Front of a servo drive 70 mm wide and 250 high. Positions are (left, up) from the lower right corner, in mm; back is from the chassis's front, on which the panel's rear face lies.

Openings for:
- headers, 13 to 26 left: 33 long at 164 and 101.5 up, 43.2 long at 50 up; on each, two latch channels 5.4 wide reach on to 9 left, 5.1, 7.6 and 10.2 above and below the middle respectively;
- two D-sub flanges, 12.55 wide, at 51.3 left, from 31.4 to 125.8 up;
- jacks 18 × 44 at (52, 161.3);
- display 40.4 × 17 at (35, 232.5);
- four 6 mm keys, pitch 10, about (35, 205);
- lamp 3 × 4 at (29.8, 78.5).

It also carries a display board by M3 screws at 10.5 and 59.5 left, 199.5 and 217 up.

Fixing: to the inner face of the black anodised aluminium chassis, 18 left, by two M3 screws with toothed washers, 27 back, 7 and 15 up; the cover, of 1.21 mm sheet, is screwed to the panel with M3 at the left side (8 back, 30 and 170 up) and top (20 left, 13 back).

Two earth screws, 11 left and up to 18.5 up, must clamp nothing but the chassis. The panel itself must be earthed. 3,000 a year.

Many openings and a modest volume favour laser cutting over a punch tool, so the panel is 1.21 mm DC01 steel, cut flat and folded with an inside radius of 1.5 mm.

Each opening is at least 0.5 mm larger all round than what passes it. The two D-subs share one window.

Three folds do the fixing. A return on the left reaches 14 mm back and one at the top 19 mm, for the cover's screws. A small tab reaches 31 mm back along the chassis and takes its two screws. The sheet would hold little more than two turns of M3 thread, so the returns have 4.2 mm holes for clinch nuts, and the face has four more for the display board's standoffs.

The lower right corner is cut away up to 24.5 mm. The earth screws there bear straight on the chassis. Powder coating is left off at the screw seats. The chassis's anodising insulates too, so the tab's two M3 threads must be tapped after it, and the face under the earth screws kept bare; then the tab's screws earth the panel.

The model, in CadQuery:

```python
"""Front panel. Origin: the drive's lower right corner, on the panel's rear face; x to the right, so that left is negative, y back, z up."""

import cadquery as cq

drive_w = 70
drive_h = 250
skin_t = 1.21
skin_r = 1.5
skin_gap = 0.5
inner_x = -drive_w + skin_t
chassis_top = drive_h - skin_t
sink_x = -18
lip_x = -5
earth_block_h = 25
step_y = 24
wall_t = 6
panel_screws = [(8, z) for z in (30, 170)]
foot_screws, foot_tab, brow_screw = [(step_y + wall_t / 2, z) for z in (7, 15)], (31, 2.5, 19.5), (-20, 13)  # the panel's own: y, z; its tab's end, bottom and top; x, y
panel_return, panel_inset, brow_return, clinch_hole, cover_hole = 14, 6, 19, 4.2, 3.8
board_t = 1.6
short_spacer = 8
long_spacer = 30
power_x = sink_x - short_spacer  # right face of the board that carries the headers
control_x = power_x - board_t - long_spacer
display_board_z = 220
display_posts = [(x, y) for x in (-24.5, 24.5) for y in (-20.5, -3)]
header_h = 13
latch_h = 17
latch_w = 5.4
mains_header, brake_header, motor_header = (3, 10.16, 33, 164), (4, 7.62, 33, 101.5), (4, 10.16, 43.2, 50)  # poles, pitch, length, z
dsub_rise, dsub_flange_w = 6.3, 12.55
command_dsub = (53.04, 47.04, 38.38, 99.3)  # D-sub shell B: flange, posts, shell, z
encoder_dsub = (39.14, 33.32, 24.66, 51)  # D-sub shell A
jack_x = -52
jack_z = 161.3
jack_face = (18, 44)
face_x = -drive_w / 2
digits_z = 232.5
digits_size = (40.4, 17)
keys_z, key_pitch, key_cap_d = 205, 10, 6
lamp_z, lamp_size = 78.5, (3, 4)
window_play = 0.5
keys_x = [(k - 1.5) * key_pitch for k in range(4)]

lamp_x = power_x - board_t - 2.2
panel_bend_x, foot_bend_x, brow_bend_z = inner_x + skin_t + skin_r, sink_x - skin_t - skin_r, chassis_top - skin_t - skin_r
panel_low = skin_t + skin_gap
bare_z = earth_block_h - 0.5
brow_x = (inner_x + panel_inset, lip_x - 2)
standoffs_at = [(face_x + x, display_board_z + z) for x, z in display_posts]


def cut_windows(panel):
    """The panel's openings, as (x, z)."""
    # Each header: the shroud, and a channel for each of the plug's two latches
    for count, pitch, length, z in (mains_header, brake_header, motor_header):
        panel = (
            panel.moveTo(power_x + header_h / 2, z)
            .rect(header_h + 2 * window_play, length + 2 * window_play)
            .cutBlind(skin_t)
            .pushPoints([(power_x + latch_h - 4, z + s * (count - 2) * pitch / 2) for s in (-1, 1)])
            .rect(8 + 2 * window_play, latch_w + 2 * window_play)
            .cutBlind(skin_t)
        )
    low, high = encoder_dsub[3] - encoder_dsub[0] / 2, command_dsub[3] + command_dsub[0] / 2
    for middle, (w, h) in (
        ((control_x + dsub_rise, (low + high) / 2), (dsub_flange_w + 0.6, high - low)),
        ((jack_x, jack_z), jack_face),
        ((face_x, digits_z), digits_size),
        ((lamp_x, lamp_z), lamp_size),
    ):
        panel = panel.moveTo(*middle).rect(w + 2 * window_play, h + 2 * window_play).cutBlind(skin_t)
    return panel.pushPoints([(face_x + x, keys_z) for x in keys_x]).circle(key_cap_d / 2 + window_play).cutBlind(skin_t)


def panel_face():
    """It leaves the earth block free, so that the earth screws bear on the chassis and hold nothing else."""
    panel = (
        cq.Workplane("XZ")
        .polyline([(panel_bend_x, panel_low), (foot_bend_x, panel_low), (foot_bend_x, bare_z), (0, bare_z), (0, brow_bend_z), (panel_bend_x, brow_bend_z)])
        .close()
        .extrude(skin_t)
        .edges("|Y")
        .filter(lambda e: e.Center().x > foot_bend_x - 1 and e.Center().z > bare_z - 1)
        .fillet(1)
    )
    return cut_windows(panel).pushPoints(standoffs_at).circle(clinch_hole / 2).cutBlind(skin_t)


def return_section(plane, outer, way, end):
    """A flange that is folded back from the face, as (across, y): its outer side lies at outer, the face toward way."""
    inner, bend = outer + way * skin_t, outer + way * (skin_t + skin_r)
    root = bend + way
    return (
        plane.moveTo(root, -skin_t)
        .lineTo(bend, -skin_t)
        .tangentArcPoint((outer, skin_r), relative=False)
        .lineTo(outer, end)
        .lineTo(inner, end)
        .lineTo(inner, skin_r)
        .tangentArcPoint((bend, 0), relative=False)
        .lineTo(root, 0)
        .close()
    )


foot_end, foot_low, foot_high = foot_tab

# Returns at the side and the top for the cover's screws, and a tab that is screwed to the chassis
side = return_section(cq.Workplane("XY", origin=(0, 0, panel_inset)), inner_x, 1, panel_return).extrude(drive_h - 2 * panel_inset)
brow = return_section(cq.Workplane("ZY", origin=(brow_x[1], 0, 0)), chassis_top, -1, brow_return).extrude(brow_x[1] - brow_x[0])
foot = return_section(cq.Workplane("XY", origin=(0, 0, foot_low)), sink_x, -1, foot_end).extrude(foot_high - foot_low)

side_holes = cq.Workplane("YZ", origin=(inner_x, 0, 0)).pushPoints(panel_screws).circle(clinch_hole / 2).extrude(skin_t)
brow_hole = cq.Workplane("XY", origin=(0, 0, chassis_top - skin_t)).moveTo(*brow_screw).circle(clinch_hole / 2).extrude(skin_t)
foot_holes = cq.Workplane("YZ", origin=(sink_x - skin_t, 0, 0)).pushPoints(foot_screws).circle(cover_hole / 2).extrude(skin_t)

result = (
    panel_face()
    .union(side)
    .union(brow)
    .union(foot)
    .cut(side_holes)
    .cut(brow_hole)
    .cut(foot_holes)
)
```
